- Closes one end of a magnet rotor and carries the edge of the glass tape wound over the magnets.
- Datum: core end face, z = 0, outward positive.
- Shaft: knurled seat 24.05 across, z = 0 to 10.
- Magnets: end 0.1 short of z = 0, outer radius 21.7. The part lies right beside them and must not short their field.
- Tape: 0.3 thick, wound from the magnets out onto this part.
- Clamping ring over the tape's edge: bore 42, z = 4 to 10, with a lip that bears on this part's end at z = 10, outside radius 19.
- The rotor must pass a 45 bore.
- Balancing putty needs a pocket.
- 4,000 rpm, about 105 °C. 6,000 a year.

Steel beside the magnets would carry their field across from pole to pole, so the plate is 6061 aluminium, turned from bar. Bore, land and tape bed are cut in one holding and run true to each other.

The bore is 24 mm, 0.05 under the shaft's seat. Warming by 85 K eases that by 0.02 mm, so the plate still grips.

The outside starts level with the magnets, so the tape runs across without a step. From z = 2 to 3.5 it slopes down by 1 mm in radius, and the tape dives under the clamping ring. From z = 8 a land of 42.08 mm grips the ring directly, metal on metal, so the hold does not depend on the tape.

The web is 6 mm thick. Outside it a recess, 36 mm across and 4 mm deep, holds the putty, whose rim keeps it in at speed.

The part in FreeCAD (millimetres):

```python
"""End plate."""

import FreeCAD as App
import Part
from FreeCAD import Vector

RESIN = 0.02
ROTOR_D, WRAP_T = 44, 0.3
PLATE_T, PLATE_L, PLATE_RIM, PLATE_SLOPE, PLATE_LAND, PLATE_RECESS_D = 6, 10, 2, 1.5, 2, 36
RING_BORE = 42
RING_PRESS = 0.08
PLATE_SEAT_D = 24


def half_section(points):
    """The face through (radius, z) that is revolved about z."""
    corners = [Vector(r, 0, z) for r, z in points]
    return Part.Face(Part.makePolygon(corners + corners[:1]))


WRAP_BED = [  # (radius, z) on an end plate: the tape steps down under the securing ring
    (ROTOR_D / 2 - WRAP_T, 0),
    (ROTOR_D / 2 - WRAP_T, PLATE_RIM),
    (RING_BORE / 2 - WRAP_T, PLATE_RIM + PLATE_SLOPE),
    (RING_BORE / 2 - WRAP_T, PLATE_L - PLATE_LAND),
]
PLATE_OUTSIDE = [
    *[(r - RESIN, z) for r, z in WRAP_BED],
    ((RING_BORE + RING_PRESS) / 2, PLATE_L - PLATE_LAND),
    ((RING_BORE + RING_PRESS) / 2, PLATE_L - 0.3),
    ((RING_BORE + RING_PRESS) / 2 - 0.3, PLATE_L),
]
PLATE_INSIDE = [
    (PLATE_RECESS_D / 2, PLATE_L),
    (PLATE_RECESS_D / 2, PLATE_T),
    (PLATE_SEAT_D / 2, PLATE_T),
    (PLATE_SEAT_D / 2, 0.3),
    (PLATE_SEAT_D / 2 + 0.3, 0),
]

plate = half_section([*PLATE_OUTSIDE, *PLATE_INSIDE]).revolve(Vector(0, 0, 0), Vector(0, 0, 1), 360)

result = plate
Part.show(result)
```
